- The driven end of a conveyor roller: it joins the roller's shell to a bearing and a gearbox.
- Datum: inner face of the conveyor's side rail.
- Inward: two discs in the shell, 6 thick and bored 30.2, at 6 to 12 and at 100 to 106.
- Outward: a bearing of 25 bore, centred at 32, then a gearbox with a hollow shaft of 25 bore from 80 to 172, driven by an 8 × 7 × 63 key.
- Torque 60 N m, peak 100.
- Belt pull on the bearing: 1.75 kN. The gearbox weighs 10 kg and hangs on the shaft; its torque arm adds 0.87 kN at 74.
- Make 240 a year.

One turned piece does it: 30 in diameter inside the roller, 25 outside. The thick end is 110 long, enough to pass through both discs, which hold it straight while it is welded. The step lies 3 mm inside the rail. The journal runs 177 from there, so it ends 2 mm beyond the gearbox.

At the step the belt's pull bends it with 1,750 × 35 = 61 N m. The gearbox and its arm add about 45 N m at right angles, which makes 76 N m, or 50 MPa; the peak torque adds 33 MPa of shear. S355 takes that easily and still welds.

The keyseat is 63 long and 4 deep, centred in the gearbox. At 100 N m the key's 3 mm in the hub bears 8,000 / (55 × 3) = 48 MPa. So long an overhang is turned between chuck and centre, then keyseated.

CAD program (CadQuery, mm):

```python
"""Driven stub. Z = 0 is the step, 3 inward of the side rail's inner face; +Z points outward, to the gearbox."""

import cadquery as cq

KEY_8 = (8, 7, 4)
BELT_KEY_L = 63
SIDE_RAIL_W = 46
STUB_IN = 3
STUB_D = 30
STUB_L = 110
JOURNAL_D = 25
DRIVEN_L = 177
DECK_PAD = (50, 110, 20)
WORM_W = 92
WORM_ARM_T = 12
ARM_BUSH = (32, 18, 16)


def turned(profile):
    """A profile of (radius, z), revolved about Z."""
    return cq.Workplane("XZ").polyline(profile).close().revolve(360, (0, 0, 0), (0, 1, 0))


def keyway(key, d, z, length):
    """A DIN 6885 seat on the +X side of a shaft along Z."""
    return (
        cq.Workplane("YZ", origin=(d / 2 - key[2], 0, z))
        .slot2D(length, key[0], 90)
        .extrude(key[1])
    )


def stub_profile(length):
    return [
        (0, -STUB_L),
        (STUB_D / 2 - 1, -STUB_L),
        (STUB_D / 2, 1 - STUB_L),
        (STUB_D / 2, 0),
        (JOURNAL_D / 2, 0),
        (JOURNAL_D / 2, length - 1),
        (JOURNAL_D / 2 - 1, length),
        (0, length),
    ]


ARM_GAP = (ARM_BUSH[2] - WORM_ARM_T) / 2
WORM_OUT = SIDE_RAIL_W + DECK_PAD[2] + ARM_GAP + WORM_ARM_T + WORM_W / 2    # from a side rail's inner face to the middle of its gearbox

result = turned(stub_profile(DRIVEN_L)).cut(
    keyway(KEY_8, JOURNAL_D, WORM_OUT + STUB_IN, BELT_KEY_L)
)
```
